- Job: the top of an outdoor switch box, shedding rain over its back, sides and cover.
- Datum: the back's outer face (x forward), mid-width (y), top edge of the box walls (z up).
- Box: 174 mm wide. The building wall is at x −4.8.
- Two side skirts fill x 0.2 to 88.6. Their outer faces are at y ±91.1, and their top edges meet the roof flush at y ±87.5, z +2.5.
- Shut cover: face at x 86.45, top edge at z −13.5. Open, it slopes upward and passes x 90 at z −18.9.
- A conduit hub or blanking cap bolts on at x 39, y 0: 60 mm opening, two M6 screws at y ±43, driven from above with no access below. The cap leaves 65 mm diameter clear inside, 10 mm high.
- Water can creep under the cap.
- 100,000 a year.

Rain decides the section: a flat plate with a lip folded down at each end. The rear lip laps 15 mm down the back and, being 1.2 mm thick, stays clear of the building wall. The front lip reaches z −18.5, which covers the cover's top edge by 5 mm and just clears the open cover.

The plate stops at y ±87.5, where the skirts are laser-welded flush. The lips run on to ±91.1 and so hide the skirts' ends up to z +0.1. Above that, the bend is cut away for the skirts' round shoulders, which leaves a hole about 2 mm wide and 1.2 mm high at each corner. Rain that gets in there runs down outside the box walls.

The material is 1.2 mm galvanised DX51D from a progressive die, painted after welding. The hub opening has a collar turned up 3 mm, inside the cap, as a dam against creeping water.

Plain sheet would give the M6 screws barely one thread. Their holes are therefore drawn 1.3 mm downward, for 2.5 mm of thread without loose nuts.

CAD program (CadQuery, mm):

```python
"""Roof. The brief's datum, the top edge of the box walls, is at z 223.5 here."""

import cadquery as cq

T, BEND = 1.2, 1.2  # sheet, inside radius
HALF = 87
COLLAR_H = 1.3
ROOF_Z = 226
HOOD_FRONT = 90
REAR_LIP_Z = 208.5
FRONT_LIP_Z = 205
STEP = 2.9
SHOULDER_R = 3.6
HOOD_HALF = HALF + STEP + T
SEAM = HOOD_HALF - SHOULDER_R
HUB_X, HUB_D, HUB_H, HUB_SCREW_Y, HUB_SCREW = 39, 60, 3, 43, 6  # opening for a bolt-on hub
SIDES = (-1, 1)


def collar(body, points, z, d, h):
    plane = cq.Workplane("XY", origin=(0, 0, z)).pushPoints(points)
    rim = plane.circle((d + T) / 2).extrude(h)
    bore = plane.circle(d / 2).extrude(abs(h) + T, both=True)
    return body.union(rim).cut(bore)


roof = (
    cq.Workplane("XZ", origin=(0, HOOD_HALF, 0))
    .polyline([
        (-T, REAR_LIP_Z),
        (-T, ROOF_Z),
        (HOOD_FRONT, ROOF_Z),
        (HOOD_FRONT, FRONT_LIP_Z),
        (HOOD_FRONT - T, FRONT_LIP_Z),
        (HOOD_FRONT - T, ROOF_Z - T),
        (0, ROOF_Z - T),
        (0, REAR_LIP_Z),
    ])
    .close()
    .extrude(2 * HOOD_HALF)
    .edges("|Y").edges(">>Z[-2]").fillet(BEND)
    .edges("|Y").edges(">Z").fillet(BEND + T)
)
shoulders = (
    cq.Workplane("XY", origin=(0, 0, ROOF_Z))
    .pushPoints([(HOOD_FRONT / 2, s * (SEAM + SHOULDER_R)) for s in SIDES])
    .rect(2 * HOOD_FRONT, 2 * SHOULDER_R)
    .extrude(-(T + BEND))
)
roof = roof.cut(shoulders)
roof = collar(roof, [(HUB_X, 0)], ROOF_Z, HUB_D, HUB_H)
roof = collar(roof, [(HUB_X, s * HUB_SCREW_Y) for s in SIDES], ROOF_Z - T, HUB_SCREW, -COLLAR_H)

result = roof
```
